A lamp stem has to turn one whole turn and then stop, which a single tab against a single block can't do; this loose intermediate piece makes up the missing angle, 100,000 a year. Heights are from the adapter's floor: it turns round a plastic bearing Ø13.6 and 3.5 high, under a washer of Ø17 that lies at 3.5 to 5 and turns with the stem. The washer has a 45° tab whose corners reach radius 11.8, and the floor has two blocks 3 high between radii 8.8 and 11.8, each 30° wide and centred 82.5° either side of the rear. A hand on the lamp makes 2.5 N·m at the stop.

The angles decide the lug. At 45° wide it can move 45° either way between the blocks, and the washer's 45° tab can go 270° round it. Together that is 360°.

The ring itself has a 14 bore, a 17 outside and is 3.2 thick, so it stays 0.3 below the washer. The lug reaches radius 11.8. Outside radius 8.8 it rises to a height of 5, level with the washer's top, so the tab meets it over its full thickness while the washer's round edge passes with 0.3 to spare.

At a radius of about 10.3 the stop load is 243 N. The raised part has 24 mm² in shear, so it sees 10 MPa. The shape has two levels and no undercut, which suits pressing and sintering in steel, with a punch for each level.

The part in FreeCAD (millimetres):

```python
"""Stop ring."""

import FreeCAD as App
import Part
from FreeCAD import Vector

FLOOR = 2
BEARING_TOP = 5.5
LUG_ANGLE = 45
STOP_D = 17
STOP_T = 1.5
RING_T = 3.2
RING_HOLE = 14
LUG_IN = 8.8
LUG_OUT = 11.8


def wedge(angle, reach, height):
    """A slice of a disc from the axis, even about +x."""
    piece = Part.makeCylinder(reach, height, Vector(0, 0, 0), Vector(0, 0, 1), angle)
    return piece.rotated(Vector(0, 0, 0), Vector(0, 0, 1), -angle / 2)


lug_height = BEARING_TOP + STOP_T - FLOOR

# The pan stop's lug stands up from the ring, outside the stop washer
lug = wedge(LUG_ANGLE, LUG_OUT, lug_height).cut(
    wedge(LUG_ANGLE, LUG_IN, lug_height).translated(Vector(0, 0, RING_T))
)

# Turns round the stem's bearing, under the stop washer; its free travel lets the pan reach a whole turn
ring = (
    Part.makeCylinder(STOP_D / 2, RING_T)
    .fuse(lug)
    .removeSplitter()
    .cut(Part.makeCylinder(RING_HOLE / 2, lug_height))
)

result = ring
Part.show(result)
```
